- Inside a robot's wrist, two thin cables must be held where they enter, so that they twist only in the free length before that point.
- The bracket stands on a flat machined wall with two M3 threads, 20 mm apart. Datum: midway between them, on the wall.
- Two nylon P-clips, for 3.5 and 2.8 mm cables, sit back to back under one M3 screw. The clips' seat is square to the wall, 13 mm from the line of the threads, and the screw is 19 mm above the wall.
- There is no room for a nut or a spanner behind the seat.
- The wrist bends ±120°, millions of times. Allow for a 50 N tug by a fitter.
- Dry and closed in.
- 600 a year.

With no access for a nut, the bracket itself must carry the thread. That sets the sheet: 3 mm of DC01 steel gives the M3 screw six turns. It is laser cut, bent once and tapped in a jig.

The angle is 28 mm wide, which leaves 2.3 mm of metal outside each foot hole at 20 mm spacing. The foot is 18 mm long, with its two Ø3.4 holes 13 mm from the leg's outer face, where the clips sit. The leg is 25 mm high, so it ends 6 mm above the clip screw's centre.

A 50 N tug at 19 mm bends the leg with 0.95 N m. On a section of 28 x 3 mm that is about 23 MPa, so it won't creep out of place. The free corners are rounded by 3 mm and the piece is tumbled, because the thin cables pass close by. It is zinc plated.

The part in OpenSCAD (millimetres):

```openscad
/*
Wrist clip bracket.

The foot lies on the wall at z = 0 and points to +y; the clips sit on the leg's outer face, y = 0.
The brief's datum, midway between the two threads, is at (0, 13, 0).
*/

$fn = 96;
eps = 0.01;

// Wrist angle
width = 28;
foot = 18;
leg = 25;
sheet = 3;
screw = 3;
apart = 20;
off = 13;

clear = 3.4;
clip_screw = 19;
corner = 3;

t = sheet;

// The bent sheet, seen along the bend.
module profile() {
    step = 360 / $fn;
    polygon(concat(
        [for (a = [180 : step : 270]) 2 * t * [1 + cos(a), 1 + sin(a)]],
        [[foot, 0], [foot, t]],
        [for (a = [270 : -step : 180]) t * [2 + cos(a), 2 + sin(a)]],
        [[t, leg], [0, leg]]
    ));
}

// A flange's outline, with its two end corners rounded.
module flange(length) {
    hull() {
        translate([-width / 2, -eps])
            square([width, length - corner + eps]);
        for (side = [1, -1])
            translate([side * (width / 2 - corner), length - corner])
                circle(r = corner);
    }
}

module bent_sheet() {
    intersection() {
        translate([-width / 2, 0, 0])
            rotate([90, 0, 90])
                linear_extrude(width)
                    profile();
        translate([0, 0, -eps])
            linear_extrude(leg + 2 * eps)
                flange(foot);
        translate([0, foot + eps, 0])
            rotate([90, 0, 0])
                linear_extrude(foot + 2 * eps)
                    flange(leg);
    }
}

// The screws of the angle, through the foot.
module angle_screws() {
    for (side = [1, -1])
        translate([side * apart / 2, off, -eps])
            cylinder(d = clear, h = t + 2 * eps);
}

// The thread for the clip's screw, through the leg.
module tapped() {
    translate([0, -eps, clip_screw])
        rotate([-90, 0, 0])
            cylinder(d = screw, h = t + 2 * eps);
}

difference() {
    bent_sheet();
    angle_screws();
    tapped();
}
```
